Lightning on a 10 kV line should jump from the bare conductor to this electrode, again and again, at a steady distance.
- It is carried by a flat arm end, 15 mm wide and 2 thick, 155 mm from the post's axis, leaning 8 degrees toward the conductor.
- The conductor crosses above it, 79 mm from its nearest point, and may run up to 10 degrees to either side of the arm's line.
- The arm has 30 mm² of section; this part should have no less.
- No free ends or sharp corners where an arc could settle.
- Rain, ice and arc heat, with no upkeep.
- 40,000 a year, two per post.

At 10 degrees the conductor is about 33 mm off the arm's line over the middle of the electrode, so a single tip would lose it. A closed D, 110 mm wide over the rod, keeps metal under it. The far side is a half circle of 52.5 mm radius, and the gap changes by only about 2 mm over that range.

The rod is 5 mm stainless 304, which needs no coating for an arc to burn off. Current splits into two legs of 19.6 mm² each, more than the arm has. The corners have an inside radius of 5 mm, one rod diameter, which a bender makes without kinking.

The ends meet in the middle of the straight side with a 0.4 mm gap. The weld to the arm closes it, so no free end is left.

The part in CadQuery (millimetres):

```python
"""Arcing ring."""

import cadquery as cq

RING_R, RING_CORNER, RING_WIRE = 52.5, 7.5, 5
RING_BUTT = 0.4  # root gap, shut by the weld to the arm; the beads are left off

path = (
    cq.Workplane("XY")
    .moveTo(0, -RING_BUTT / 2)
    .lineTo(0, RING_CORNER - RING_R)
    .tangentArcPoint((RING_CORNER, -RING_R), relative=False)
    .threePointArc((RING_CORNER + RING_R, 0), (RING_CORNER, RING_R))
    .tangentArcPoint((0, RING_R - RING_CORNER), relative=False)
    .lineTo(0, RING_BUTT / 2)
)

ring = (
    cq.Workplane("XZ", origin=(0, -RING_BUTT / 2, 0))
    .circle(RING_WIRE / 2)
    .sweep(path)
)

result = ring
```
